The last servo of a robot finger needs a stiff fingertip under its soft rubber cap. Lengths count from the servo's joint axis. The case is 23 mm wide and 20 mm deep and ends at 24.5 mm, with two plain 1.6 mm holes in each narrow side at 22.5 mm, 8 mm above and below the middle. The cap is 39 mm wide and 30 mm deep outside, ends at 48 mm and needs at least 3 mm of rubber on its broad faces and end; it is held by a bead on each broad face, 0.8 mm high and 18 mm long, at 31 mm. The joint bends ±110°, and the link before it has a cross bar 15 to 20 mm behind the axis, 11 mm above and below the middle. At stall the tip presses with 19 N. The servo is limited to 50 °C. Twenty-five a year.

The core is a socket over the servo's tail that closes into a tapered nose. It is printed in PLA on the nose with the socket upward, so the fit on the servo needs no support.

Outside it measures 29.2 × 23 mm, and from 33.5 mm it tapers to 22 × 14 mm at 43 mm, which leaves 5 mm of rubber at the end. It begins at 17.5 mm. At 110° its rear edge then passes 1.5 mm above the cross bar.

The socket has 0.1 mm of play on each side, with walls of 3 mm at the narrow sides, where the screws sit. The tip's 19 N acts 25.5 mm beyond them: 0.49 N m over a 16 mm pitch and two sides is 15 N a screw. The screws are countersunk so that the cap slides over them.

A groove across each broad face takes the cap's beads. Behind the servo a 12 mm deep hollow saves weight at the finger's end.

CAD program (build123d, mm):

```python
"""Tip core. Socket over the last servo's tail, along z."""

from build123d import *

CLEAR = {1.6: 1.8, 2: 2.2, 2.5: 2.7, 3: 3.4, 4: 4.5, 5: 5.5, 6: 6.6}  # clearance holes by thread
LEAD_IN = 0.4
TAIL_X = 24.5
SERVO_Y = 11.5
SERVO_Z = 10
CASE_HOLE_X = (-7.5, 22.5)
CASE_HOLE_Z = 8
CSK_D = 3.8
SLIP = 0.1
CORE_ROWS = [(17.5, 29.2, 23, 3), (33.5, 29.2, 23, 3), (43, 22, 14, 3)]
BEAD_X, BEAD_H, BEAD_L = 31, 0.8, 18
CORE_HOLLOW = (19, 13, 12)
SIDES = (1, -1)


def facing(origin, z_dir):
    """A place whose z looks along z_dir."""
    return Location(Plane(origin, x_dir=(0, 1, 0) if abs(z_dir[0]) == 1 else (0, 0, 1) if z_dir[0] else (1, 0, 0), z_dir=z_dir))


def both_sides(half):
    """An outline that is symmetric about its first axis, from one half."""
    return half + [(x, -y) for x, y in reversed(half)]


def bore(d, depth):
    """Cutter for a flat-bottomed hole below its place."""
    return Solid.make_cylinder(d / 2, depth, Plane.XY.offset(-depth))


def led_bore(d, depth, lead=LEAD_IN):
    """The same with a chamfer at its mouth."""
    return bore(d, depth) + Solid.make_cone(d / 2, d / 2 + lead, lead, Plane.XY.offset(-lead))


def countersunk(d, head_d, depth):
    return led_bore(d, depth, (head_d - d) / 2)


def cut(tool, *places):
    """Takes the cutter out of the part that is being built, at each place."""
    add([place * tool for place in places], mode=Mode.SUBTRACT)


def sections(rows):
    """Rounded rectangles at their heights, to loft through."""
    faces = []
    for z, width, depth, radius in rows:
        with BuildSketch(Plane.XY.offset(z)) as section:
            RectangleRounded(width, depth, radius)
        faces.append(section.sketch.face())
    return faces


CORE_SCREWS = [facing((y * CORE_ROWS[0][1] / 2, z * CASE_HOLE_Z, CASE_HOLE_X[1]), (y, 0, 0)) for y in SIDES for z in SIDES]


def tip_blank(start):
    """The core's outside from start on, with a groove across each broad face for the cap's beads."""
    with BuildPart() as blank:
        loft(sections([(start, *CORE_ROWS[0][1:]), *CORE_ROWS[1:]]), ruled=True)
        with BuildSketch(Plane.YZ):
            for y in (side * CORE_ROWS[0][2] / 2 for side in SIDES):
                with Locations((y, BEAD_X)):
                    Polygon(both_sides([(BEAD_H, 0.8), (0, 0.8 + BEAD_H), (-BEAD_H, 0.8)]), align=None)
        extrude(amount=BEAD_L / 2, both=True, mode=Mode.SUBTRACT)
    return blank.part


seat_z = TAIL_X + SLIP
with BuildPart() as core:
    add(tip_blank(CORE_ROWS[0][0]))
    with BuildSketch(Plane.XY.offset(seat_z)):
        Rectangle(2 * (SERVO_Y + SLIP), 2 * (SERVO_Z + SLIP))
    extrude(amount=CORE_ROWS[0][0] - seat_z, mode=Mode.SUBTRACT)
    chamfer(core.faces().sort_by(Axis.Z)[0].inner_wires()[0].edges(), 0.3)
    with BuildSketch(Plane.XY.offset(seat_z)):
        RectangleRounded(*CORE_HOLLOW[:2], 3)
    extrude(amount=CORE_HOLLOW[2], mode=Mode.SUBTRACT)
    cut(countersunk(CLEAR[2], CSK_D, CORE_ROWS[0][1] / 2 - SERVO_Y), *CORE_SCREWS)

result = core.part
```
